On site, an electrician connects the load cables to three flat copper bars in our cabinet, one per phase. The bars lie in one plane, and two of the cables have to cross bars of other phases. Design the spacer that lifts each cable's lug clear of them and passes the current on, 318 A at 400 V.

Taking the bar's front face as zero:
- The bar is 30 mm wide and 5 mm thick, with an 11 mm hole on its centreline.
- The lug is for 185 mm² cable. Its palm is 28.5 mm wide and 3 mm thick, with a 10.5 mm hole. Its barrel is 24.5 mm thick and begins 0.5 mm in front of the palm's back.
- A clear plastic cover lies at 65 mm.

Different phases need at least 5.5 mm of air between them. The cables are stiff and won't lie exactly straight. The joint may be undone a few times in its life. Three per set make 120 a year.

Current and clamping force take the same path here, so a plain copper sleeve does both jobs. An M10 bolt through its 11 mm bore clamps bar, sleeve and lug in one stack. I turn it from round bar, which gives square end faces in a simple job for 120 a year, and tin it against oxide on the contacts.

**Height, 25 mm:** the lug's back then passes 25 mm in front of the other phases' bars, where 5.5 mm is the least allowed. The barrel ends at 25 + 0.5 + 24.5 = 50 mm, which leaves 15 mm to the cover. A stiff cable can therefore sit askew without coming too near to either.

**Diameter, 28 mm:** it backs nearly the full width of the palm, yet stays within the 30 mm bar, so it takes nothing from the air gap to the next phase.

The ring's section is π / 4 × (28² − 11²) = 521 mm², or 0.6 A/mm², so the sleeve itself adds hardly any heat.

CAD program (CadQuery, mm):

```python
"""Terminal pillar."""

import cadquery as cq

CLEARANCE = {4: 4.5, 5: 5.5, 6: 6.6, 8: 9, 10: 11, 12: 13.5, 16: 17.5, 20: 22}

PILLAR_D, PILLAR_H = 28, 25  # the load lugs lie on these and point left, this far clear of the other phases
d = PILLAR_D
bore = CLEARANCE[10]
length = PILLAR_H

result = cq.Workplane("XY").circle(d / 2).circle(bore / 2).extrude(length)
```
